At the front of a hollow robot joint, the customer's link bolts on over this part. It also shuts in the gear's grease and carries a cable tube. Stations run rearward from the link's face.

- Link: located on 110 mm diameter; 16 M5 screws, 9 kN each, on a 100 mm circle from 11.25°, pass through into the gear. Peak torque 411 N m. Nothing may stand proud of the face.
- Gear's output ring: face at 4, 110 mm across, 85 mm pilot bore, four M4 threads on the 100 mm circle from 0°, 3 mm dowel at 22.5° standing 2.4 proud. An 87 × 1 mm O-ring, in a groove of the ring's face, seals against this part.
- Fast gear cam: starts at 5.5, with a 52 mm hollow; screw heads inside it begin at 12.
- Fast shaft nose: 30 mm across, from 7, with a 30 × 37 × 4 lip seal.
- Cable tube: flange 40 × 2.5 mm, to lie flush; 26 mm pilot; six M2 screws, 6 mm long, on a 32 mm circle from 11.25°.

Yearly need: 1,000.

The link's screws squeeze this plate rather than bend it. Sixteen of them hold 16 × 9,000 × 0.15 × 0.05 = 1,080 N m by friction, against 411, so 6061-T6 is strong enough at 4 mm. Rim, pilot, seal seat and tube bore are turned in one chucking; then the plate is milled and anodised.

A 1 mm pilot centres it in the gear's ring and stays 0.5 mm off the cam. The 42 mm hub reaches back to 11 mm inside the cam's hollow, 1 mm short of the screw heads, and holds the lip seal.

Four M4 screws keep the plate on before the link arrives. Their flat heads, 1.2 mm high, lie in notches 1.5 mm deep that open to the rim.

The tube's flange sinks into a 40.1 mm recess. Its M2 threads run from 2.5 to 6 mm, in front of the seal, so they open no path for grease.

The part in CadQuery (millimetres):

```python
"""Output plate. Closes the gear's grease room, with a seal on the shaft's nose; in front of the seal it carries the tube."""

import math
import cadquery as cq

OUTPUT_D = 110
EDGE = 0.3
LEAD = 0.5
SLIP = 0.04
CLEAR = {1.6: 1.8, 2: 2.2, 2.5: 2.9, 4: 4.5, 5: 5.5}
DOWEL_SLIP = 3.1
NOSE_SEAL = (30, 37, 4)
SPLINE_PILOT = 85
OUTPUT_PCD = 100
OUTPUT_HOLES = 16
PLATE_T = 4
PLATE_HUB_D, PLATE_HUB_L, PLATE_FLOOR, PLATE_PILOT_L, PLATE_DOWEL_DEPTH = 42, 11, 6, 1, 2.7
NOTCH_W, NOTCH_DEPTH, NOTCH_R = 8.6, 1.5, 2
TUBE_PILOT = 26
TUBE_FLANGE_D = 40
TUBE_FLANGE_T = 2.5
TUBE_PCD = 32


def ray(along, across, angle):
    """The point that lies along a ray from the axis, and to its left."""
    c, s = math.cos(math.radians(angle)), math.sin(math.radians(angle))
    return along * c - across * s, along * s + across * c


def circle(pcd, count, start=0):
    return [ray(pcd / 2, 0, start + 360 * k / count) for k in range(count)]


OUTPUT_SPOTS = circle(OUTPUT_PCD, OUTPUT_HOLES, 180 / OUTPUT_HOLES)
PLATE_SPOTS = circle(OUTPUT_PCD, 4)
PLATE_DOWEL = circle(OUTPUT_PCD, 1, 360 / OUTPUT_HOLES)
TUBE_SPOTS = circle(TUBE_PCD, 6, 180 / OUTPUT_HOLES)


def outline(corners):
    """The points (radius, z) of a half section, with its chamfers."""
    plain, points = [cq.Vector(c[0] / 2, c[1]) for c in corners], []
    for k, corner in enumerate(corners):
        sides = (plain[k - 1], plain[(k + 1) % len(plain)]) if len(corner) > 2 else ()
        points += [plain[k] + (side - plain[k]).normalized() * corner[2] for side in sides] or [plain[k]]
    return [(p.x, p.y) for p in points]


def drill(spots, d, z0, z1):
    return cq.Workplane("XY", origin=(0, 0, min(z0, z1))).pushPoints(spots).circle(d / 2).extrude(abs(z1 - z0))


PLATE_SEAL_AT, PLATE_RELIEF_D = PLATE_HUB_L - LEAD - NOSE_SEAL[2], NOSE_SEAL[1] - 2
PLATE = [
    (TUBE_FLANGE_D + 0.1, 0, EDGE / 2), (OUTPUT_D, 0, LEAD), (OUTPUT_D, PLATE_T, EDGE), (SPLINE_PILOT - SLIP, PLATE_T),
    (SPLINE_PILOT - SLIP, PLATE_T + PLATE_PILOT_L, EDGE), (PLATE_HUB_D, PLATE_T + PLATE_PILOT_L), (PLATE_HUB_D, PLATE_HUB_L, EDGE),
    (NOSE_SEAL[1], PLATE_HUB_L, LEAD), (NOSE_SEAL[1], PLATE_SEAL_AT), (PLATE_RELIEF_D, PLATE_SEAL_AT), (PLATE_RELIEF_D, PLATE_FLOOR),
    (TUBE_PILOT, PLATE_FLOOR, EDGE), (TUBE_PILOT, TUBE_FLANGE_T, LEAD), (TUBE_FLANGE_D + 0.1, TUBE_FLANGE_T),
]


def plate_face():
    """The output face, with four open notches for the flush screws."""
    r = (OUTPUT_PCD + NOTCH_W) / 2
    notches = (
        cq.Workplane("XY")
        .pushPoints([(r, 0), (-r, 0)]).slot2D(2 * NOTCH_W, NOTCH_W)
        .pushPoints([(0, r), (0, -r)]).slot2D(2 * NOTCH_W, NOTCH_W, 90)
        .extrude(NOTCH_DEPTH)
    )
    return (
        cq.Workplane("XY")
        .circle(OUTPUT_D / 2)
        .extrude(NOTCH_DEPTH)
        .cut(notches)
        .edges("|Z")
        .filter(lambda e: math.hypot(e.Center().x, e.Center().y) > OUTPUT_D / 2 - EDGE)
        .fillet(NOTCH_R)
    )


plate = (
    cq.Workplane("XZ")
    .polyline(outline(PLATE))
    .close()
    .revolve(360, (0, 0, 0), (0, 1, 0))
    .cut(cq.Workplane("XY").circle(OUTPUT_D / 2 + NOTCH_W).extrude(NOTCH_DEPTH).cut(plate_face()))
    .cut(drill(OUTPUT_SPOTS, CLEAR[5], 0, PLATE_T))
    .cut(drill(PLATE_SPOTS, CLEAR[4], 0, PLATE_T))
    .cut(drill(TUBE_SPOTS, 2, TUBE_FLANGE_T, PLATE_FLOOR))
    .cut(drill(PLATE_DOWEL, DOWEL_SLIP, PLATE_T, PLATE_T - PLATE_DOWEL_DEPTH))
)

result = plate
```
